- Wall and deck of a 3.3 kg robot vacuum, between floor pan and top cover; 30,000 a year, indoors.
- Datum: floor, centre line, nose toward −y; mm.
- Floor pan: rim z 36; egg of tangent arcs R225/144/245/130, changing at 30/99/149°, nose y −213. Bosses (±66,−193), (±152,−112), (89,108), (−45,135); from below (±137.5,−61.5).
- Top cover: rests at z 78.5; screws (±95,−36), (±95,66); pegs (±104,−156).
- Also on the deck: key board, underside z 81.5, screws (±24,−170), (±24,−112); lid's leaf spring, screw (89,5); release button, spring wall y 112.3, stop y 147 to 151.
- Bin: top x ±76, y −40 to 60, z 78; ends taper 1°, front and rear 4°; lifts out. Ducts meet it in front at x ±45, behind at x 13 to 67.
- Battery: 68 x 37.4 x 37.4, centre (−37.3,88.3), underside z 38.5, plug at its left; its cover lies on the deck, screws (−76.5,74), (2,100).
- Rocker switch: cut-out 19.2 x 13 at (−25,−51.5), panel 0.8 to 2.5.
- Lid: hinge y −64.7, z 86.3; must stop at 95°.
- Bumper guides reach in ahead of y −118, below z 51.
- Air leaves at the tail, to both sides of the charging jack (x 0, z 52).
- Seven sensors hang under the deck and look out at z 62: five ahead, at 0, ±25 and ±48°, and two sideways.

One piece has to join pan and cover and hold the bin and battery in place, so I mould it in ABS: a 3 mm wall and a 3 mm deck, open below, with 1 degree of draft. Slides form the grille at the tail and the windows in the flanks.

The bin's bay has 2 mm walls that follow its taper. Eight thin ribs guide the bin with 0.25 mm of play, so it lands square on its ducts without rubbing along whole faces. The bay's walls are cut away where the ducts come through.

The battery sits in a well with 0.5 mm round it and a side bay for the plug. A keyhole in the floor passes the harness.

At the rocker switch the deck is thinned to 1.5 mm, in the middle of the range that its snaps take. The lid's stop is a 3 mm wall under the deck, tied to it by ribs, because a lid forced past 95 degrees pushes there. The front is cut back for the bumper's guides.

The model, in FreeCAD:

```python
"""Frame."""

import math

import FreeCAD as App
import Part
from FreeCAD import Vector

SIDES = (1, -1)
WALL, SKIN, THIN, DRAFT, SLIGHT = 3, 3.5, 2, 1, 0.6  # SKIN: top panel and lid
NOSE = -213
EGG = ((225, 30), (144, 99), (245, 149))
RIM = 36
DECK = 78.5
TOP = 91
FRAME_SHIFT = 1.5
CEILING = DECK - WALL
LINING = TOP - SKIN
PILOT, CLEAR, BOSS = 2.3, 3.3, 7
SMALL_PILOT = 1.7
SMALL_BOSS = 5
PLUG_AT = (137.5, -61.5)
PLUG_WELL = 46
DUCT = (-45, 45, 29, 44)
EYE_Z = 62
SENSOR_HEADINGS, SENSOR_INSET, FLANK_INSET, SENSOR_Z, SENSOR_PIN = (25, -25, 48, -48, 90, -90), 16, 23.5, 66, 7
FLANK_PANE = (20, 6)
DOCK_X = 17.5
DOCK_VIEW = (-11, 29.5)
MAINS_AT, MAINS_PANEL = (-25, -51.5), 1.5
ROCKER_CUT_L = 19.2  # cut-out length
ROCKER_CUT_W = 13  # cut-out width
BIN_X, BIN_Y, BIN_Z, BIN_LEAN = 76, (-40, 60), (17, 78), 4
OUTLET = (13, 67, 62, 71)
BIN_GUIDES = ((-24, 44), (-62, 62), (-55, -15))  # ribs in the bay: at its ends, front and rear
GASKET_GAP = 2
FRAME_SCREWS = ((66, -193), (-66, -193), (152, -112), (-152, -112), (89, 108), (-45, 135))
FRAME_FRONT, SKIRT_Z, JACK_Z, GRILLE_X, GRILLE_Z, GRILLE_WIDE = -118, 51, 52, (17, 23.5, 30, 36.5, 43), (40.5, 55.5), 4.5
PACK_AT, PACK_SIZE, PACK_Z, PACK_SCREWS = (-37.3, 88.3), (68, 37.4), 38.5, ((-76.5, 74), (2, 100))
PACK_PLUG_AT = (-78, 88.3)
PACK_BAY, HARNESS_HOLE = (14.6, 20), (17, 11)  # room for fingers at the plug; the hole passes both of the harness's plugs
ALLEY_X = 87.3
COMB_Z = (50, 66.5)
GRIP_Y = (-19, 40)
KEY_BOARD_Z = 81.5
KEY_SCREWS = ((24, -170), (-24, -170), (24, -112), (-24, -112))
DECK_WINDOW = ((84, -116.5, 3), (84, -166, 3), (14, -166, 2), (14, -178, 3))  # right half; the main board's plugs are reached through it
LID_X = 100
LID_FRONT = -70
LID_GAP = 0.6
LID_ROLL = 4.7
LID_STUB = 5.4
LID_OPEN = 95
HEEL_LONG = 22
HEEL_KNEE = (-16, -7.3)
HEEL_SLOT = (89.4, 99.6)
PANEL_SCREWS = ((95, -36), (95, 66))
PANEL_PEG = (104, -156)
BUTTON_Z = (81.7, 84.2)
BUTTON_WALL = 112.3
BUTTON_POST = (147, 151)
LID_RESTS = ((32, 124), (-32, 126))
LEAF_AT = (89, 5)
LEAF_WIDE = 8


def polar(r, angle, about=(0, 0)):
    return about[0] + r * math.cos(math.radians(angle)), about[1] + r * math.sin(math.radians(angle))


def heading(a, b):
    return math.degrees(math.atan2(b[1] - a[1], b[0] - a[0]))


def slope(angle):
    return math.tan(math.radians(angle))


def pair(*points):
    """Each point and its mirror image across the centre line."""
    return [(s * x, y) for x, y in points for s in SIDES]


def egg_arcs():
    """The right half of the outline, from nose to tail: centre, radius, first and last heading."""
    arcs, centre, start, last = [], (0, NOSE), 0, 0
    for radius, end in (*EGG, (None, 180)):
        radius = radius or last + centre[0] / math.sin(math.radians(start))
        centre = polar(last - radius, start - 90, centre)
        arcs.append((centre, radius, start, end))
        start, last = end, radius
    return arcs


def on_egg(angle, inset=0, shift=0):
    """The point of the outline whose normal has this heading from the nose."""
    centre, radius, *_ = next(arc for arc in egg_arcs() if abs(angle) <= arc[3])
    x, y = polar(radius - inset, abs(angle) - 90, centre)
    return math.copysign(x, angle), y + shift


def bin_front(z):
    return BIN_Y[0] + (BIN_Z[1] - z) * slope(BIN_LEAN)


def bin_rear(z):
    return BIN_Y[1] - (BIN_Z[1] - z) * slope(BIN_LEAN)


SENSORS = [((DOCK_X, on_egg(0, SENSOR_INSET, FRAME_SHIFT)[1]), 0), *[(on_egg(angle, FLANK_INSET if abs(angle) == 90 else SENSOR_INSET, FRAME_SHIFT), angle) for angle in SENSOR_HEADINGS]]
FLANK = on_egg(90, (EYE_Z - RIM) * slope(DRAFT), FRAME_SHIFT)
LID_HINGE = (LID_FRONT + LID_GAP + LID_ROLL, TOP - LID_ROLL)
LID_STOP = polar(math.hypot(*HEEL_KNEE), heading((0, 0), HEEL_KNEE) + LID_OPEN, LID_HINGE)[0]
ALONG_X = App.Placement(Vector(), App.Rotation(Vector(1, 1, 1), 120))  # profiles in (y, z)
ALONG_Y = App.Placement(Vector(), App.Rotation(Vector(1, 0, 0), 90))  # profiles in (x, z); heights run toward -y


def rect(x0, x1, y0, y1, r=0):
    return [(x0, y0, r), (x1, y0, r), (x1, y1, r), (x0, y1, r)]


def around(at, long, wide, r=0):
    return rect(at[0] - long / 2, at[0] + long / 2, at[1] - wide / 2, at[1] + wide / 2, r)


def link(a, b, wide):
    """A slot's outline about the line from a to b."""
    way = heading(a, b)
    far = [Vector(*polar(wide / 2, way + turn, b)) for turn in (-90, 0, 90)]
    near = [Vector(*polar(wide / 2, way + turn, a)) for turn in (90, 180, 270)]
    return Part.Wire([Part.Arc(*far).toShape(), Part.makeLine(far[2], near[0]), Part.Arc(*near).toShape(), Part.makeLine(near[2], far[0])])


def oval(long, wide, at=(0, 0), angle=0):
    reach = (long - wide) / 2
    return link(polar(-reach, angle, at), polar(reach, angle, at), wide)


def outline(corners, inset=0):
    """A polygon, counterclockwise, with its sides moved inward by the inset; a corner's third number is its radius."""
    bends = []
    for before, (x, y, r), after in zip(corners[-1:] + corners[:-1], corners, corners[1:] + corners[:1]):
        p = Vector(x, y, 0)
        u = (p - Vector(before[0], before[1], 0)).normalize()
        v = (Vector(after[0], after[1], 0) - p).normalize()
        turn = math.atan2(u.cross(v).z, u.dot(v))
        p = p + (v - u) * (inset / math.sin(turn))
        if r:
            r -= inset * math.copysign(1, turn)
            reach = r * math.tan(abs(turn) / 2)
            centre = p + (v - u) * (r / abs(math.sin(turn)))
            bends.append((p - u * reach, centre + (p - centre).normalize() * r, p + v * reach))
        else:
            bends.append((p,))
    edges = []
    for bend, following in zip(bends, bends[1:] + bends[:1]):
        if len(bend) == 3:
            edges.append(Part.Arc(*bend).toShape())
        edges.append(Part.makeLine(bend[-1], following[0]))
    return Part.Wire(edges)


def egg(inset=0, shift=0):
    a, b, c = [end for _, end in EGG]
    arcs = ((-a, 0, a), (a, (a + b) / 2, b), (b, (b + c) / 2, c), (c, 180, -c), (-c, -(b + c) / 2, -b), (-b, -(a + b) / 2, -a))
    return Part.Wire([Part.Arc(*[Vector(*on_egg(angle, inset, shift)) for angle in arc]).toShape() for arc in arcs])


def extruded(wire, z0, z1, on=App.Placement()):
    solid = Part.Face(wire.translated(Vector(0, 0, z0))).extrude(Vector(0, 0, z1 - z0))
    return solid.transformed(on.toMatrix())


def lofted(low, z0, high, z1):
    return Part.makeLoft([low.translated(Vector(0, 0, z0)), high.translated(Vector(0, 0, z1))], True, True)


def prism(corners, z0, z1, draft=DRAFT):
    """A solid that has the outline's size at z0 and narrows toward z1 by the draft."""
    if not draft:
        return extruded(outline(corners), z0, z1)
    return lofted(outline(corners), z0, outline(corners, abs(z1 - z0) * slope(draft)), z1)


def egg_block(inset, z0, z1):
    return lofted(egg(inset, FRAME_SHIFT), z0, egg(inset + (z1 - z0) * slope(DRAFT), FRAME_SHIFT), z1)


def rounds(d, z0, z1, *at, draft=DRAFT):
    """Round solids of diameter d at z0 that narrow toward z1 by the draft."""
    long, way = abs(z1 - z0), Vector(0, 0, math.copysign(1, z1 - z0))
    if not draft:
        return [Part.makeCylinder(d / 2, long, Vector(x, y, z0), way) for x, y in at]
    return [Part.makeCone(d / 2, d / 2 - long * slope(draft), long, Vector(x, y, z0), way) for x, y in at]


def turned(*profile, at=(0, 0)):
    """A profile of (radius, z), revolved about an upright axis."""
    points = [Vector(r, 0, z) for r, z in profile]
    face = Part.Face(Part.makePolygon([*points, points[0]]))
    return face.revolve(Vector(0, 0, 0), Vector(0, 0, 1), 360).translated(Vector(at[0], at[1], 0))


def both(solids):
    return [*solids, *[s.mirror(Vector(0, 0, 0), Vector(1, 0, 0)) for s in solids]]


def less(solid, *cutters):
    return solid.cut(list(cutters)).Solids


def pilots(d, top, bottom, *at):
    """Cored, tapering pilot holes with a lead-in; they have their size 4 below the mouth."""
    way = math.copysign(1, bottom - top)
    wall = [(d / 2 + (4 - abs(z - top)) * slope(SLIGHT), z) for z in (top + 0.5 * way, bottom)]
    return [turned((0, top - way), (d / 2 + 0.4, top - way), (d / 2 + 0.4, top), *wall, (0, bottom), at=p) for p in at]


def seat(d, at, z_end, x0, x1):
    """A U-shaped seat of diameter d about the point at, open toward z_end."""
    way = math.copysign(1, z_end - at[1])
    flare = abs(z_end - at[1]) * slope(2)
    ends = [Vector(*polar(d / 2, a * way, at)) for a in (182, 270, 358)]
    mouth = Part.makePolygon([ends[2], Vector(at[0] + d / 2 + flare, z_end, 0), Vector(at[0] - d / 2 - flare, z_end, 0), ends[0]])
    return extruded(Part.Wire([Part.Arc(*ends).toShape(), *mouth.Edges]), x0, x1, ALONG_X)


def bin_block(wide, long, z0, z1):
    """The bin's tapered body, grown by so much at its ends and at front and rear."""
    plans = []
    for z in (z0, z1):
        x = BIN_X + wide - (BIN_Z[1] - z) * slope(DRAFT)
        plans.append(outline(rect(-x, x, bin_front(z) - long, bin_rear(z) + long, 5 + long)))
    return lofted(plans[0], z0, plans[1], z1)


def frame_notches():
    """The gap for the bumper's guides with the five sensors' notches, and the gaps in the bin's bay for the two ducts. A mullion parts the dock's two receivers."""
    views = [*[(angle, -11, 11) for angle in SENSOR_HEADINGS[:4]], (0, DOCK_VIEW[0], -0.6), (0, 0.6, DOCK_VIEW[1])]
    front = [prism(rect(-260, 260, -300, FRAME_FRONT), RIM - 1, SKIRT_Z, 3)]
    for angle, *ends in views:
        eye = prism(rect(*ends, -6, 6), SKIRT_Z - 1, EYE_Z + 5, 3)
        front.append(eye.rotated(Vector(0, 0, 0), Vector(0, 0, 1), angle).translated(Vector(*on_egg(angle, 1, FRAME_SHIFT))))
    return front, [prism(rect(DUCT[0] - 5, DUCT[1] + 5, BIN_Y[0] - 8, BIN_Y[0] + 8), 20, DUCT[3] + 5),
                   prism(rect(OUTLET[0] - 7, OUTLET[1] + 6, BIN_Y[1] - 8, BIN_Y[1] + 5), 20, CEILING - 0.1)]


def frame_ports():
    """At the tail the exhaust's grille on the right, the shell's vents on the left, and the jack; a sensor's window in each flank."""
    tail = [extruded(oval(GRILLE_Z[1] - GRILLE_Z[0], GRILLE_WIDE, (way * x, sum(GRILLE_Z) / 2), 90), -143, -220, ALONG_Y) for x in GRILLE_X for way in SIDES]
    jack = Part.makeCylinder(8.2 / 2, 70, Vector(0, 150, JACK_Z), Vector(0, 1, 0))
    flanks = [extruded(oval(*FLANK_PANE, (FLANK[1], EYE_Z)), way * (FLANK[0] - 4), way * 250, ALONG_X) for way in SIDES]
    return [*tail, jack], flanks


def bay_room():
    """The bin's bay, less the ribs that guide the bin."""
    ends, front, rear = BIN_GUIDES
    plans = [*[around((s * BIN_X, y), 16, 1.4) for y in ends for s in SIDES], *[around((x, BIN_Y[0]), 1.4, 16) for x in front], *[around((x, BIN_Y[1]), 1.4, 16) for x in rear]]
    body = bin_block(0.25, 0.25, 19, DECK + 2)
    ribs = [rib for plan in plans for rib in less(prism(plan, CEILING, 21, -0.5), body)]
    return less(bin_block(4.6, GASKET_GAP, 20, DECK + 1), *ribs)


def pack_well(wall, top):
    """For the battery, with a bay at its left end for its plug."""
    plans = around(PACK_AT, PACK_SIZE[0] + 1 + 2 * wall, PACK_SIZE[1] + 1 + 2 * wall, 1 + wall), around((PACK_PLUG_AT[0] + 3, PACK_PLUG_AT[1]), PACK_BAY[0] + 2 * wall, PACK_BAY[1] + 2 * wall, 3 + wall)
    return [prism(plan, PACK_Z - wall, top, -DRAFT) for plan in plans]


def harness_way():
    """A keyhole in the well's floor: the plugs pass its wide end, which the pack then covers, and the leads are slid along its neck."""
    x, y = PACK_PLUG_AT
    return [prism(plan, PACK_Z + 1, PACK_Z - 3, 0) for plan in (around((x + 6, y), 17, 5, 2), around((x + 19, y), *HARNESS_HOLE, 1))]


def make_frame():
    """Black side wall and deck, with the bays for bin and battery."""
    front, ducts = frame_notches()
    tail, flanks = frame_ports()
    y, axis = LID_HINGE
    sensor_pins = [polar(SENSOR_PIN, angle, at) for at, angle in SENSORS]
    frame = egg_block(0, RIM, DECK)
    frame = frame.cut(egg_block(WALL - slope(DRAFT), RIM - 1, CEILING))
    frame = frame.cut(front)
    frame = frame.fuse(less(bin_block(4.6 + THIN, GASKET_GAP + THIN, 21, CEILING + 1), *ducts))
    frame = frame.fuse(pack_well(THIN, CEILING + 1))
    # Wells and bosses under the deck
    frame = frame.fuse([
        *rounds(10.4, RIM - 1.5, CEILING + 1, *FRAME_SCREWS, draft=-0.7), *rounds(BOSS, PLUG_WELL, CEILING + 1, *pair(PLUG_AT), draft=-0.5),
        *rounds(SMALL_BOSS, SENSOR_Z, CEILING + 1, *[at for at, _ in SENSORS], draft=-0.5), *rounds(3.4, SENSOR_Z, CEILING + 1, *sensor_pins, draft=-0.5),
        *rounds(1.9, SENSOR_Z - 2, SENSOR_Z + 1, *sensor_pins, draft=0), *rounds(BOSS - 1, 70, CEILING + 1, *PACK_SCREWS, *pair(*PANEL_SCREWS), draft=-0.5),
        *rounds(SMALL_BOSS, 71.5, CEILING + 1, LEAF_AT, draft=-0.5)])
    # The septum between the dock's receivers, and the grips that hold the leads of battery and jack while the frame is put on
    septum = prism(rect(-0.5, 0.5, SENSORS[0][0][1] - 13.5, SENSORS[0][0][1] - SENSOR_BOARD[3] - 0.4), SKIRT_Z, CEILING + 1, -SLIGHT)
    grips = [prism(around((way * 2.05 - ALLEY_X, at), 1.4, 6), COMB_Z[1] + 0.5, CEILING + 1, -SLIGHT) for at in GRIP_Y for way in SIDES]
    frame = frame.fuse([septum, *grips])
    # The wall that stops the lid's heels, with its two ribs
    rib = (PANEL_SCREWS[0][0], LID_STOP + 1.5), PANEL_SCREWS[0]
    stop = [prism(rect(HEEL_SLOT[0], LID_X + 2, LID_STOP - 0.04, LID_STOP + WALL), CEILING + 1, axis - HEEL_LONG, SLIGHT),
            lofted(link(*rib, THIN), CEILING + 1, link(*rib, THIN - 2 * (CEILING + 1 - 70) * slope(SLIGHT)), 70),
            prism(rect(LID_X, LID_X + 2.6, y - 15, y + 33), CEILING + 1, axis - HEEL_LONG, SLIGHT)]
    frame = frame.fuse(both(stop))
    # On the deck: the key board's bosses, the lid's cradles and rests, the button's stop and spring wall
    cradle = prism(rect(LID_X, LID_X + WALL, y - 10, y + 10), LINING - 0.2, DECK - 1, -DRAFT)
    spring_wall = prism(rect(-4, 4, BUTTON_WALL - THIN, BUTTON_WALL), BUTTON_Z[1] + 2, DECK - 1, -0.5)
    frame = frame.fuse([
        *rounds(SMALL_BOSS, KEY_BOARD_Z, DECK - 1, *KEY_SCREWS, draft=-0.5), *rounds(3.4, LINING - 0.1, DECK - 1, *LID_RESTS, draft=-0.5),
        *both(less(cradle, seat(LID_STUB + 0.3, LID_HINGE, TOP, LID_X - 1, LID_X + 7))), prism(rect(-2, 2, *BUTTON_POST), BUTTON_Z[1], DECK - 1, -0.5),
        *less(spring_wall, prism(rect(-1.7, 1.7, BUTTON_WALL - 4, BUTTON_WALL + 2), TOP, BUTTON_Z[0] - 0.2)),
        *[prism(around((LEAF_AT[0] + way * (LEAF_WIDE / 2 + 1), LEAF_AT[1]), 1.5, 9), DECK - 1, DECK + 1.2) for way in SIDES]])
    frame = frame.cut(bay_room())
    frame = frame.cut(pack_well(0, DECK + 1))
    frame = frame.cut([
        *rounds(6.6, RIM + WALL, DECK + 1, *FRAME_SCREWS, draft=-0.7), *rounds(BOSS + 0.4, RIM, RIM - 2, *FRAME_SCREWS, draft=-10),
        *rounds(CLEAR, RIM - 1, RIM + 4, *FRAME_SCREWS, draft=0), *pilots(PILOT, PLUG_WELL, PLUG_WELL + 12, *pair(PLUG_AT)),
        *rounds(3.6, PLUG_WELL + 11, DECK + 1, *pair(PLUG_AT), draft=-0.5), *harness_way()])
    frame = frame.cut(prism(around(MAINS_AT, ROCKER_CUT_L + 5, ROCKER_CUT_W + 1, 1), CEILING - 1, DECK - MAINS_PANEL))
    frame = frame.cut(prism(around(MAINS_AT, ROCKER_CUT_L, ROCKER_CUT_W), DECK + 1, CEILING, 0))
    window = [*[(-x, y, r) for x, y, r in DECK_WINDOW], *DECK_WINDOW[::-1]]
    frame = frame.cut([
        *pilots(SMALL_PILOT, SENSOR_Z, CEILING, *[at for at, _ in SENSORS]), *pilots(SMALL_PILOT, KEY_BOARD_Z, CEILING - 1, *KEY_SCREWS),
        *pilots(PILOT, DECK, 68, *PACK_SCREWS, *pair(*PANEL_SCREWS)), *pilots(SMALL_PILOT, DECK, 70, LEAF_AT), *rounds(4.3, DECK + 1, CEILING - 1, *pair(PANEL_PEG), draft=0),
        prism(window, DECK + 0.5, CEILING - 1),
        *both([prism(rect(*HEEL_SLOT, y - HEEL_LONG - 0.5, LID_STOP - 0.3), DECK + 1, CEILING - 1, 0)])])
    frame = frame.cut([*tail, *flanks])
    return frame.removeSplitter()


SENSOR_BOARD = (-14, 10, -5.5, 8)

result = make_frame()
Part.show(result)
```
